Light from an 850 nm laser chip has to reach the end of a 50 µm fibre; the same piece serves the receiver in the other port. Take the fibre's end as 0 on the axis, in mm. The chip lies at 4.8 and can be moved 0.2 either way before it is fixed.

The piece sits in a round seat of 2.23 bore, against a shoulder at 0.9 that has a 1.0 hole. The seat is entered from the chip's side, and trapped air must get out. The can's window may come as near as 3.1. Case temperature reaches 85 °C. We need 1,000,000 a year.

A single refracting surface can image the chip on the fibre. The lens is clear PPSU, which stands the heat, moulded between diamond-turned inserts.

It is 2.2 mm across and runs from 0.9 to 3.0 mm, with a flat face on the shoulder and a paraboloid towards the chip. The dome is 1.5 mm wide with an apex radius of 0.66 mm. At an index of 1.64 the power is 0.64/0.66 = 0.97 per mm. With the chip 1.8 mm from the apex, the paraxial image falls 1.1 mm beyond the flat face, where the fibre is at 0.9. The dome's outer rays cross sooner, which makes up for this. By Snell's law, rays that meet the dome 0.2, 0.3 and 0.4 mm from the axis reach the fibre's end 0.013, 0.008 and 0.005 mm off centre, inside the core's radius of 0.025. So the chip stays at 4.8, and its 0.2 is left for alignment. Moving it back by 0.16 mm would sharpen the paraxial image, but the ray at 0.4 would then land 0.032 mm off centre and miss the core.

One side of the rim is cut flat, 0.55 mm deep. It takes the gate's stub inside the round seat and lets the air out; it trims 0.2 mm off one side of the dome.

The part in CadQuery (millimetres):

```python
"""Lens. Its axis is Y; the fibre's end is at y = 13.3 and the chip at y = 18.1."""

import cadquery as cq

LENS_Y = (14.2, 16.3)
LENS_D = 2.2
LENS_FLAT = 0.55
DOME_D, DOME_R = 1.5, 0.66  # a paraboloid, which at index 1.64 images the chip, 1.8 from the apex, on the fibre

front, apex = LENS_Y
rim = apex - DOME_D ** 2 / (8 * DOME_R)
lens = (
    cq.Workplane("XY")
    .moveTo(0, front)
    .lineTo(LENS_D / 2, front)
    .lineTo(LENS_D / 2, rim)
    .lineTo(DOME_D / 2, rim)
    .bezier([(DOME_D / 2, rim), (DOME_D / 4, apex), (0, apex)])
    .close()
    .revolve(360, (0, 0, 0), (0, 1, 0))
)
flat = cq.Workplane("XY", origin=(0, front, LENS_D / 2 - LENS_FLAT)).box(
    2 * LENS_D, 4 * LENS_D, LENS_D, centered=(True, True, False)
)

result = lens.cut(flat)
```
